In a ceiling fan's motor, the bearing tube opens at its upper end into the tray that holds the electronics. This part closes that opening against dust and damp air from the rotor's side.

- The tray's floor is the datum. The bore in it is 28.4 mm wide, with a groove 29.6 mm in diameter from 1.5 to 3.7 mm below the floor.
- An insulating film 0.25 mm thick lies on the floor, with a 29.4 mm opening round the bore. Its edge must be covered.
- The shaft's end turns at 1,900 rpm, 5.5 mm below the floor, and must not be touched.
- The circuit board is 7 mm above the floor. Other parts begin 17.5 mm from the axis.
- It is pushed in by thumb from the tray's side once the rotor is in, and must stay put with the fan either way up.
- Temperature is -20 to +70 °C.
- 20,000 are needed a year.

The cap must seal a bore and hold itself there, with only a thumb's push to fit it. One injection moulding in soft TPE does both.

The skirt is 28.7 mm across, 0.3 mm more than the bore, so it presses on the wall all round. Below it a bead of 29.6 mm snaps into the groove. To pass the bore the bead must shrink by 1.2 mm, or 4%, which TPE allows. The same give lets the bead be pulled off the mould without slides. The skirt is about 1.2 mm thick and hollow inside, so it can bend inward, and its tip narrows to 27.9 mm to find the bore.

The skirt ends 3.5 mm below the floor, 2 mm short of the turning shaft. The 32 mm brim stops the cap at its depth and covers the film's edge by 1.3 mm all round.

The part in CadQuery (millimetres):

```python
"""Dust cap. z = 0 is the brim's underside, which lies on the film, 0.25 above the tray's floor.

FLOOR_Z and BEAD_Z are heights from the face of the motor's flange, 16 above that floor.
"""

import cadquery as cq

FLOOR_Z = -16
FILM = 0.25
BEARING_D = 28
LEAD_D = BEARING_D + 0.4
CAP_R, CAP_T = 16, 1.2
BEAD_Z, BEAD_W, BEAD_H = FLOOR_Z - 1.5, 2.2, 0.6  # the groove that the dust cap snaps into

plug, catch = LEAD_D / 2 + 0.15, BEAD_Z - FLOOR_Z - FILM
tip = catch - BEAD_W + 0.2

result = (
    cq.Workplane("XZ")
    .polyline([
        (0, 0),
        (plug - CAP_T - 0.1, 0),
        (plug - CAP_T, tip),
        (plug - 0.4, tip),
        (LEAD_D / 2 + BEAD_H, catch - 0.3),
        (plug, catch),
        (plug, 0),
        (CAP_R, 0),
        (CAP_R - 0.1, CAP_T),
        (0, CAP_T),
    ])
    .close()
    .revolve(360, (0, 0, 0), (0, 1, 0))
)
```
